The top of a gear pin in a servo ends in a cover of glass-filled nylon, which must not creep under it. Design the piece between the two.

With the gear's top face as zero, the cover's round pocket runs from 0.4 to 4.35 mm and is 10.96 mm across. The hardened pin, 3.5 mm in diameter, reaches 3.6 mm. The gear needs about 0.25 mm of end float beneath this piece. The cover is lowered over the standing pin at assembly, so the pin must slide in, yet with no more than 0.02 mm of play or the gears lose their centres. Side load at full stall is about 1.2 kN, in grease, with the case warm. Quantity: 30,000 a year.

Resting directly on the nylon, the pin would press with 1,200 / (3.5 × 3.2) = 107 MPa, and warm nylon would creep. Spread over a bush 11 mm across, the pressure falls to about 33 MPa.

The bush is turned from brass bar, cheap to cut and kind to the pin. Its outside is knurled to bite into the pocket, 0.04 mm smaller than the bush, so it stays put without glue. A 0.3 mm chamfer leads it in.

At 4.1 mm long it fills the pocket and stands 0.15 mm out of it. That puts its face 0.25 mm above the gear, where it limits the end float in metal and not in plastic.

The bore is 3.52 mm, which gives the pin its 0.02 mm of play, with a 0.1 mm chamfer at the mouth to find the pin as the cover comes down.

The part in FreeCAD (millimetres):

```python
"""Middle bush, drawn upside down: z = 0 is the end on the pocket's floor, 4.35 mm above the gear, and z runs down toward the gear. The knurl is drawn smooth."""

import FreeCAD as App
import Part
from FreeCAD import Vector

CHAMFER = 0.3
EDGE_BREAK = 0.1
MIDDLE_BUSH_D = 11
BUSH_LENGTH = 4.1
MIDDLE_PIN = 3.5
PUSH_FIT = 0.02


def circles(shape, radius, z):
    """Circular edges of one radius at the level z."""
    return [
        e for e in shape.Edges
        if isinstance(e.Curve, Part.Circle)
        and abs(e.Curve.Radius - radius) < 1e-4
        and abs(e.Curve.Center.z - z) < 1e-4
    ]


d = MIDDLE_BUSH_D
length = BUSH_LENGTH
bore = MIDDLE_PIN + PUSH_FIT

part = Part.makeCylinder(d / 2, length)
part = part.makeChamfer(CHAMFER, circles(part, d / 2, 0))
part = part.cut(Part.makeCylinder(bore / 2, length + 2, Vector(0, 0, -1)))
part = part.makeChamfer(EDGE_BREAK, circles(part, bore / 2, length))

result = part
Part.show(result)
```
